Needed: the pivot on which a hinged rotor blade swings, removable by the owner with one small key. Eight go on each aircraft, 400,000 a year.

Heights are from the top of the rotor's aluminium pad.

- Pad: M2 × 0.4 thread from 0.5 to 3.2 mm deep, where the metal ends. The motor's fixed windings lie close below the turning pad, so nothing may come through.
- Blade hub: nylon, 2.4 mm high, 5.4 mm across, hole 2.8 mm. It must swing freely, however tight the pivot is.
- The blade pulls sideways with 34 N at full speed, at up to 1.45 mm above the pad.
- It must survive damp grass and repeated removal.

The blade has to stay loose while the thread is tight, so this is a shoulder screw. The shoulder is 2.6 mm across and 2.65 mm high. It seats on the pad and leaves the hub 0.25 mm of end play.

At 400,000 a year, heading and thread rolling waste far less steel than turning. Boron steel 23MnB4 forms cold and is then hardened to 30 HRC, about 950 MPa tensile. The 34 N pull gives 49 N mm at the pad. Even if the M2 thread's 1.5 mm core took all of it, stress would be about 150 MPa.

The shank is 3 mm long and ends 0.2 mm inside the metal, clear of the windings. A 3.9 mm head overlaps the hub's hole by 0.55 mm a side. It is only 1.1 mm high, with a 1.5 mm hexagon socket 1 mm deep. Plating protects it from damp.

Friction alone can't be trusted to keep the screw from working loose as the rotor shakes and the blade swings, and a lost screw throws a blade. So the thread, though drawn plain, has a dry nylon locking patch, from 1 to 2.4 mm below the shoulder. Removal wears the patch, so the owner must replace a screw that turns in without drag.

CAD program (CadQuery, mm):

```python
"""Blade screw. M2 shoulder screw with a 1.5 hexagon socket; z = 0 is the shoulder's foot. The thread is drawn plain, without its locking patch."""

import math

import cadquery as cq

HUB_H = 2.4
BLADE_PLAY = 0.25
BLADE_HEAD_D, BLADE_HEAD_H, BLADE_SOCKET, BLADE_SOCKET_DEPTH = 3.9, 1.1, 1.5, 1
SHOULDER_D, BLADE_THREAD_D, BLADE_PITCH, BLADE_THREAD = 2.6, 2, 0.4, 3
SHOULDER_H = HUB_H + BLADE_PLAY

r, head, top = SHOULDER_D / 2, BLADE_HEAD_D / 2, SHOULDER_H + BLADE_HEAD_H
thread, blank = BLADE_THREAD_D / 2, (BLADE_THREAD_D - 0.65 * BLADE_PITCH) / 2

socket = (
    cq.Workplane("XY", origin=(0, 0, top))
    .polygon(6, BLADE_SOCKET / math.cos(math.pi / 6))
    .extrude(-BLADE_SOCKET_DEPTH)
)
screw = (
    cq.Workplane("XZ")
    .polyline([(0, -BLADE_THREAD), (thread - 0.2, -BLADE_THREAD), (thread, -BLADE_THREAD + 0.2), (thread, -BLADE_PITCH), (blank, -BLADE_PITCH), (blank, 0),
               (r, 0), (r, SHOULDER_H), (head, SHOULDER_H), (head, top - 0.3), (head - 0.3, top), (0, top)])
    .close()
    .revolve(360, (0, 0, 0), (0, 1, 0))
    .cut(socket)
)

result = screw
```
